- Holds a sheet-steel front grille on a chiller's frame, so that it snaps on and pulls off by hand without tools.
- Four posts a grille make 6,000 a year.
- Datum: the grille's rear face, on which the post stands. The grille is 1.2 mm mild steel and is painted with the post on it.
- The frame's front face is 3.2 mm away. A rubber socket sits in an 8 mm hole of its 1.5 mm sheet, with a lip 2 mm proud on each side and a 4.5 mm bore.
- The grille should rest on the socket's lip without rattling.
- Pull to release: about 10 N on each post, repeated monthly.

The post needs a foot that joins thin sheet, a stop and a head that snaps through rubber. All are round, so it is turned from S235 bar, a low-carbon steel that stud welds well to the grille. Both are then powder coated together.

The foot is 7.5 mm across and 1.2 mm high. That fills the gap between grille and socket lip (3.2 - 2), so its shoulder rests on the rubber.

The neck is 4.5 mm, the socket's own bore, and 5.5 mm long: two lips of 2 mm and the 1.5 mm sheet. Behind it the head swells to 5.6 mm. The rubber must stretch by 1.1 mm to let it go, which sets the pull. The tip tapers to 3 mm so that the post finds its hole.

The part in build123d (millimetres):

```python
"""Grille post."""

from build123d import *

SOCKET_LIP = 2
NOSE = 52
SKIN = 1.2
FRAME = 1.5
FRONT_Y = SKIN
GRILLE_DEEP = 50
BALL_D, BALL_NECK_D, BALL_NECK, WELD_FOOT = 5.6, 4.5, 2 * SOCKET_LIP + FRAME, (7.5, 0.6)
BALL_LONG = BALL_NECK + 4.5


def turned(*profile, mode=Mode.ADD):
    """A body of revolution about z, from the (diameter, z) corners of its section."""
    with BuildSketch(Plane.XZ) as section:
        Polygon(*[(d / 2, z) for d, z in profile], align=None)
    revolve(section.sketch, Axis.Z, mode=mode)


def ball_end(z):
    """Section of the neck and ball that snap into a rubber socket."""
    neck = z + BALL_NECK
    return (BALL_NECK_D, z), (BALL_NECK_D, neck), (BALL_D, neck + 1), (BALL_D, neck + 2), (3, z + BALL_LONG), (0, z + BALL_LONG)


shank = NOSE - GRILLE_DEEP + FRONT_Y - SOCKET_LIP
with BuildPart() as post:
    turned((0, 0), (WELD_FOOT[0], 0), (WELD_FOOT[0], shank), *ball_end(shank))

result = post.part
```
